- Upright of a welded cage that hangs from its top edge and carries a 10 kg box on its floor.
- It stands between two bars, 10 mm wide, whose facing sides are 330 mm apart. Both of its ends are welded to them all round.
- Datum: the lower end.
- The four corner posts also take two 10 mm cross bars, welded to the inner face with their middles 165 and 322 mm up.
- Four other posts have a rubber guide on the inner face, from 10 to 80 mm up. It is 10 mm wide and is glued to a flat face.
- At the foot of each post a 10 mm cross bar of the floor is welded to the lower bar. It runs to the foot of the opposite post, 330 mm away between middles, and the box's load comes on it 110 mm in from the middle of each post. The upper bar can move inward by only 1 mm.
- Load: at touchdown the cage pulls down with 1.3 kN, and six posts may take all of it.
- The cage is powder-coated. 1,000 a year.

With ten in each cage, the post should be a plain cut length. It is sawn from 10 mm square 6061-T6 tube with a 1 mm wall, exactly 330 mm long, so it sets the distance between the bars while the cage is welded. The width matches the bars, and each flat side suits a cross bar or a guide.

The pull alone asks little of the section: 1,300 / 6 = 217 N on the 33 mm² left at the vent is 6.6 MPa. Bending at the foot decides it. If the floor's cross bar were held rigidly, its end moment would be 217 x 110 x 220 / 330 = 15,900 N mm. The post has the same section and length and is held at its top, so it takes three fifths of that, 9,550 N mm. On a section modulus of 98 mm³ this is 97 MPa, or 103 MPa with the pull. Beside a weld 6061-T6 yields at about 110 MPa, so the post would hold, with little to spare, if the cross bar stayed elastic. It doesn't. Where the floor's long bars are welded to it and bring the load, it is left with 217 x 110 - 9,550 = 14,300 N mm, which is 146 MPa, and even when fully yielded it bears only 110 x 122 = 13,400 N mm. The post must take the other 10,500 N mm, which is 107 MPa, or 113 MPa with the pull, so it yields too.

The floor must change, not the post: its two long bars must move out until they bring the load 55 mm in from the middle of each post. The post then takes 0.6 x 217 x 55 x 275 / 330 = 5,970 N mm, which is 61 MPa, or 67 MPa with the pull, and the cross bar bends no harder. A round tube of the same width and wall would then carry its share too, 4,670 N mm on 58 mm³ or 80 MPa, but its ends and side joints would need fitting.

Welding both ends would trap hot air, which blows through the last of the weld. A 3 mm vent at mid-length, through one wall, lets it out. The vent faces inward and lies above the guides. On a corner post it opens into the lower cross bar, so that bar needs a way out for the air as well.

The model, in CadQuery:

```python
"""Cage post. Drawn lying along X about its middle: the lower end is at x = -165, up is +X, and the inner face is at z = 5."""

import cadquery as cq

CAGE_LOW = 45
CAGE_TOP = 395
BAR = 10
BAR_WALL = 1
BAR_R = 0.5  # the tube's corners
POST_L = CAGE_TOP - CAGE_LOW - 2 * BAR
WELD_VENT = 3

tube = (
    cq.Workplane("XY")
    .box(POST_L, BAR, BAR)
    .edges("|X")
    .fillet(BAR_R)
    .faces(">X")
    .workplane()
    .rect(BAR - 2 * BAR_WALL, BAR - 2 * BAR_WALL)
    .cutThruAll()
    .faces(">Z")
    .workplane(origin=(0, 0, BAR / 2))
    .hole(WELD_VENT, BAR_WALL)  # lets the air out while both ends are welded
)

result = tube
```
